- Holds the leads of a placement head's lift servo and takes the host's earth wire. Needed: 800 a year.
- Datum: midway between two M3 threads, 27 mm apart, in an upright pad. "Forward" is away from the pad, "up" is away from the servo.
- The pad reaches from 3.8 mm below the threads to 2.5 mm above.
- The servo lies below: its 30 mm square flange tops out 5 mm under the threads, give or take the 0.6 mm that it slides to tension its belt, and its body runs 47 mm forward.
- Leads leave the servo's upper side on the centre line: 3.2 mm thick at 4 mm forward, 2.5 mm thick at 43 mm forward.
- Room upward: 30 mm. The earth screw, M3 with a nut under the sheet, must be reached from above.
- The gantry shakes it at 3 g.

Two leads and an earth wire weigh little, so 1.5 mm sheet is ample. S355, laser cut, bent and plated, conducts to the earth screw and needs no tool of its own.

The shape is a deck 38 mm wide on two legs. The deck's top lies 15 mm above the screws, which leaves room for both leads to turn beneath it. Each leg is 10 mm wide and ends 3.8 mm below its screw, still clear of the servo's flange. The 18 mm between the legs stays open.

Three 3.2 mm holes in a row, 17 mm forward, take two cable ties, each looped round the web between two holes. A 9 mm tab runs backward from the deck between the legs with the earth screw's hole, so a driver reaches it from above. Rounded notches part the tab from the bends. One front corner of the deck is cut back.

CAD program (FreeCAD, mm):

```python
"""Cable bracket.

Its origin is on the pad's face, 15 mm above the brief's datum, level with the deck's top; -y is forward, z is up.
The Y and Z constants are places in the whole head, where the pad's face is at y = 162 and the two threads are at z = 112.
"""

import FreeCAD as App
import Part
from FreeCAD import Vector

WIDTH = 38
HALF = WIDTH / 2
CLEAR_M3 = 3.4
SHEET_T = 1.5
DECK_Z, DECK_Y, DECK_RIGHT, SIDE_TAB_Y = 127, 139.5, 12, 155.5
LEG_Y, LEG_X, LEG_Z = 162, 9, 108.2
LEG_HOLES = [(s * 13.5, 112) for s in (-1, 1)]
TAB_W, TAB_END, EARTH_Y = 9, 171, 167
TIE_Y, TIE_XS, TIE_HOLE = 145, (-13.5, -4.5, 4.5), 3.2


def outline(corners):
    """A closed outline through (x, y) or (x, y, radius), as a face."""
    points = [Vector(c[0], c[1], 0) for c in corners]
    bends = []
    for i, corner in enumerate(corners):
        p = points[i]
        if len(corner) == 2:
            bends.append([p])
            continue
        # the corners are square, so an arc starts and ends one radius from its corner
        radius = corner[2]
        back = (points[i - 1] - p).normalize()
        ahead = (points[(i + 1) % len(points)] - p).normalize()
        centre = p + (back + ahead) * radius
        middle = centre - (back + ahead).normalize() * radius
        bends.append([p + back * radius, middle, p + ahead * radius])
    edges = []
    for i, bend in enumerate(bends):
        edges.append(Part.LineSegment(bends[i - 1][-1], bend[0]).toShape())
        if len(bend) == 3:
            edges.append(Part.Arc(*bend).toShape())
    return Part.Face(Part.Wire(edges))


def fold(x0, x1, t):
    """A quarter bend with an inside radius of t: from a sheet whose top is z = 0, down into a leg whose outside is y = 0."""
    centre, axis = Vector(x0, -2 * t, -2 * t), Vector(1, 0, 0)
    bend = Part.makeBox(x1 - x0, 2 * t, 2 * t, centre)
    bend = bend.common(Part.makeCylinder(2 * t, x1 - x0, centre, axis))
    return bend.cut(Part.makeCylinder(t, x1 - x0, centre, axis))


def deck_face():
    """The cable bracket's top; y = 0 is the outside of its legs."""
    root, front, tab, notch = -2 * SHEET_T, DECK_Y - LEG_Y, TAB_W / 2, -3 * SHEET_T
    return outline([(-HALF, front, 2), (DECK_RIGHT, front, 2), (DECK_RIGHT, SIDE_TAB_Y - LEG_Y, 1.5), (HALF, SIDE_TAB_Y - LEG_Y, 1.5), (HALF, root),
                    (LEG_X, root), (LEG_X, notch, 1.4), (tab, notch, 1.4), (tab, TAB_END - LEG_Y, 2), (-tab, TAB_END - LEG_Y, 2), (-tab, notch, 1.4),
                    (-LEG_X, notch, 1.4), (-LEG_X, root), (-HALF, root)])


def deck_leg_face(side):
    """One leg of the cable bracket, in x and z."""
    top, end = -2 * SHEET_T, LEG_Z - DECK_Z
    leg = outline([(side * LEG_X, top), (side * LEG_X, end, 2), (side * HALF, end, 2), (side * HALF, top)])
    centre = Vector(side * LEG_HOLES[-1][0], LEG_HOLES[-1][1] - DECK_Z, 0)
    hole = Part.Face(Part.Wire(Part.makeCircle(CLEAR_M3 / 2, centre)))
    return leg.cut(hole).Faces[0].rotated(Vector(0, 0, 0), Vector(1, 0, 0), 90)


deck = deck_face().extrude(Vector(0, 0, -SHEET_T))
parts = []
for side in (-1, 1):
    parts.append(fold(*sorted((side * LEG_X, side * HALF)), SHEET_T))
    parts.append(deck_leg_face(side).extrude(Vector(0, -SHEET_T, 0)))
bracket = deck.multiFuse(parts).removeSplitter()

holes = [Part.makeCylinder(TIE_HOLE / 2, SHEET_T + 2, Vector(x, TIE_Y - LEG_Y, -SHEET_T - 1)) for x in TIE_XS]
holes.append(Part.makeCylinder(CLEAR_M3 / 2, SHEET_T + 2, Vector(0, EARTH_Y - LEG_Y, -SHEET_T - 1)))

result = bracket.cut(holes)
Part.show(result)
```
